- Carries the micro servo that turns a robot car's sensor head, so that the servo can be fitted to it on the bench first.
- Datum: the servo's output axis, x across the car, nose toward -y.
- Servo: body 12.2 x 22.8, centred at y -5.3, hanging down through the plate. Its ears, 32.3 long overall, rest on top, with M2 holes 28 apart along y. The lead leaves the +y end and is folded against the body as the servo goes in.
- Deck below: 4 mm thick, with 3.4 mm holes at x -19, y -20.8, -5.3 and 10.2. It is cut away under the servo and its screws.
- Loads: 0.18 N m about the axis, and a 10 N push 36 mm above the plate, along y or, with the head turned aside, along x.
- Dry indoor use; one per car, 40,000 cars a year.

A flat plate does this job, laser-cut from 3 mm acrylic. At 3 mm an M3 x 10 passes plate and deck (7 mm) and still fills a 2.4 nut.

The window is 13.2 x 25. That leaves 0.5 beside the servo and 2.2 along it for the folded lead, and the ears still rest on 3.6 mm of plate at each end.

Separate ear holes would leave a web of only 0.4 to the window, which the laser would burn away. So they are the ends of one 2.2 mm slot that opens into the window.

The deck's three holes lie in a row on one side, so the plate reaches from 22.8 on that side of the axis to 9.8 on the other, and is 40.5 long. The push tips head and plate on the deck, 3 mm below the plate's top, with 10 x 39 = 390 N mm. Over the 31 mm between the outer screws that is only about 13 N. A push toward the screws' side is worse, as the plate ends 3.75 beyond them: 104 N, or 35 N a screw, which M3 bears easily.

The model, in build123d:

```python
"""Servo plate."""

from build123d import *

M3_HOLE = 3.4
SERVO_L = 22.8
SERVO_W = 12.2
SERVO_MID = SERVO_W / 2 - SERVO_L / 2
EAR_PITCH = 28
PLATE_T, PLATE_W, PLATE_L, PLATE_OFFSET = 3, 32.5, 40.5, -6.5
PLATE_WINDOW = (13.2, 25)  # passes the servo with its lead folded against its end
PLATE_SCREWS = [(-19, SERVO_MID + k * 15.5) for k in (-1, 0, 1)]

with BuildPart() as plate:
    with BuildSketch():
        with Locations((PLATE_OFFSET, SERVO_MID)):
            RectangleRounded(PLATE_W, PLATE_L, 2.5)
        with Locations((0, SERVO_MID)):
            RectangleRounded(*PLATE_WINDOW, 1, mode=Mode.SUBTRACT)
            SlotCenterToCenter(EAR_PITCH, 2.2, rotation=90, mode=Mode.SUBTRACT)  # the M2 holes open into the window, where a web would burn away
    extrude(amount=PLATE_T)
    with Locations(*PLATE_SCREWS):
        Hole(M3_HOLE / 2)

result = plate.part
```
